Battery and camera of a small quadcopter hang under its body on this piece.

Requirements, from its centre, x across, y to the tail:
1. Four posts above, M2.5 screws at (±37.3, ±33.5) mm.
2. A 400 g battery, 36 mm wide and 110 mm long, lies lengthwise on top. It is strapped down and can be slid for balance.
3. A 150 g camera mount at the nose uses a row at y = -56.7: one 3.6 mm hole in the middle and 5 mm holes at x = ±18 and ±28.3.
4. In a hard landing, battery and camera press down with 152 N together.
5. Damp grass below; 2,000 pieces a year.

A flat 1.6 mm FR4 plate from a board house does this without tooling, and damp does not hurt it. It is about 83 mm wide, which leaves 2.6 mm of board outside the post holes, and about 124 mm long, to reach the camera's row at the nose.

A strap goes down beside the battery through the outer slots. These begin 23 mm from the centre line, so a 36 mm battery clears them. They are long, so strap and battery can move together. Inner slots, nearer the centre line, save weight.

The weakest section runs through those inner slots, where about 37 mm of board is left. With the whole 152 N spread over the battery's width, it bends at about 1,940 N mm / 15.9 mm³ = 122 MPa, roughly a third of the laminate's strength. Further windows lie near nose and tail, and sixteen 3 mm holes round the posts.

The model, in build123d:

```python
"""Tray."""

from build123d import *

CORNERS = [(1, -1), (-1, -1), (1, 1), (-1, 1)]
PLATE_T = 1.6
SCREW_HOLE = 2.7
TRAY_POST_AT = (37.3, 33.5)
TRAY_OUTLINE = [(25.5, -64.8, 6), (41.3, -49, 6), (41.3, 42.5, 8), (25, 59, 8)]
TRAY_HOLES, TRAY_HOLE_D = [(37, 39.7), (22.6, 39.7), (22.6, 33.5), (20.6, 27)], 3
CAMERA_HOLE_Y, CAMERA_HOLE_XS, CAMERA_HOLE_D, CAMERA_CENTRE_D = -56.7, (18, 28.3), 5, 3.6
TRAY_WINDOW_R = 2
TRAY_WINDOWS = [[(7, -45.2), (9, -45.2), (14.5, -50.7), (10, -56.5), (7, -56.5)], [(6.8, 51), (20.5, 51), (6.8, 39.7)]]
TRAY_SLOTS = [[(7, 21), (11.5, 27.8), (13, 27.8)], [(25.3, 16), (27.5, 19.5), (33.7, 23)]]  # rear halves


def flipped(points, sx=1, sy=1):
    return [(sx * x, sy * y, *rest) for x, y, *rest in points]


def four(x, y):
    return [(sx * x, sy * y) for sx, sy in CORNERS]


def with_left(half):
    """A right half, closed by its mirror image."""
    return half + [p for p in flipped(half, sx=-1)[::-1] if p[0]]


def with_front(half):
    """A half at +y, closed by its mirror image."""
    return half + [p for p in flipped(half, sy=-1)[::-1] if p[1]]


def rounded(corners):
    """A polygon from corners (x, y, radius)."""
    with BuildSketch() as sketch:
        Polygon(*[c[:2] for c in corners], align=None)
        for x, y, radius in corners:
            if radius:
                fillet(sketch.vertices().sort_by_distance((x, y, 0))[0], radius)
    return upward(sketch.sketch)


def window(centres, radius):
    """What a cutter of that radius leaves when it runs round the centres."""
    with BuildSketch() as sketch:
        Polygon(*centres, align=None)
        offset(amount=radius)
    return upward(sketch.sketch)


def upward(sketch):
    face = sketch.face()
    return face if face.normal_at().Z > 0 else -face


with BuildPart() as tray:
    with BuildSketch():
        add(rounded(with_left(TRAY_OUTLINE)))
        for side in (1, -1):
            for centres in TRAY_WINDOWS + [with_front(half) for half in TRAY_SLOTS]:
                add(window(flipped(centres, sx=side), TRAY_WINDOW_R), mode=Mode.SUBTRACT)
    extrude(amount=PLATE_T)
    with Locations(*four(*TRAY_POST_AT)):
        Hole(SCREW_HOLE / 2)
    with Locations(*[at for hole in TRAY_HOLES for at in four(*hole)]):
        Hole(TRAY_HOLE_D / 2)
    with Locations(*with_left([(x, CAMERA_HOLE_Y) for x in CAMERA_HOLE_XS])):
        Hole(CAMERA_HOLE_D / 2)
    with Locations((0, CAMERA_HOLE_Y)):
        Hole(CAMERA_CENTRE_D / 2)

result = tray.part
```
